Please join an electric motor to a small oil pump so that their shafts line up. z runs from the motor's face toward the pump.

Motor: 40 mm across, centring boss 15 across and 2 high, four M3 threads on a 25 mm circle, shaft 8 by 23 long. Pump: its flange, 58 across, has its near face at z 82 and four M4 holes on a 50 mm circle; threads lie behind them. A body of 32 mm diameter stands out of the flange back to z 42, and a 6 mm shaft goes on to z 27. The coupling between them is 19 across, from z 11 to 39. Its pump half is clamped first; the clamp screw of its motor half, near z 17, must be reached with a key when all is in place.

Torque reaches 0.3 N m at 2600 rpm. The near side of a fixed rod is 31 mm from the axis. It works in dry air inside a hull. 30 a year.

Alignment is the real task; 0.3 N m is a small load. I turn one piece from 6061-T6 bar, because the motor's and the pump's seats can then be bored in the same chucking and share an axis.

It is a tube of 40 mm outside and 32.1 mm inside. The bore centres the pump on its own 32 mm body, with 0.05 mm of play all round, and leaves 6.5 mm round the coupling. A 5 mm end wall has a 15.1 mm hole for the motor's boss and four holes for M3 screws, which go in from inside before the pump is fitted.

At the other end, a 5 mm flange of 58 mm matches the pump's, and its edge stays 2 mm clear of the rod. The M4 heads sit outside the tube's 20 mm radius. One 14 mm window at z 18 lets the key reach the coupling's motor half. The surface is anodised.

CAD program (CadQuery, mm):

```python
"""Pump bell."""

import cadquery as cq

CLEAR = {2: 2.2, 3: 3.4, 4: 4.5, 5: 5.5, 6: 6.6, 8: 9}
PUMP_FLANGE_D = 58
PUMP_D = 32
PUMP_BOLT_R = 25
BELL_LENGTH, BELL_D, BELL_WALL, BELL_WINDOW = 82, 40, 5, (18, 14)  # window: from the motor, across
MOTOR_BOSS = 15
MOTOR_BOLT_R = 12.5

r, neck = PUMP_D / 2 + 0.05, BELL_LENGTH - BELL_WALL
bell = (
    cq.Workplane("XZ")
    .polyline([(MOTOR_BOSS / 2 + 0.05, 0), (BELL_D / 2 - 0.5, 0), (BELL_D / 2, 0.5), (BELL_D / 2, neck), (PUMP_FLANGE_D / 2, neck),
               (PUMP_FLANGE_D / 2, BELL_LENGTH), (r + 1, BELL_LENGTH), (r, BELL_LENGTH - 1), (r, BELL_WALL),
               (MOTOR_BOSS / 2 + 0.05, BELL_WALL)])
    .close()
    .revolve(360, (0, 0, 0), (0, 1, 0))
)
bell = (
    bell.faces("<Z").workplane(origin=(0, 0, 0))
    .polarArray(MOTOR_BOLT_R, 45, 360, 4)
    .hole(CLEAR[3], BELL_WALL)
)
bell = (
    bell.faces(">Z").workplane(origin=(0, 0, BELL_LENGTH))
    .polarArray(PUMP_BOLT_R, 45, 360, 4)
    .hole(CLEAR[4], BELL_WALL)
)
window = (
    cq.Workplane("YZ", origin=(BELL_D / 2, 0, BELL_WINDOW[0]))
    .circle(BELL_WINDOW[1] / 2)
    .extrude(-BELL_D / 4)
)
bell = bell.cut(window)  # the key reaches the coupling through here

result = bell
```
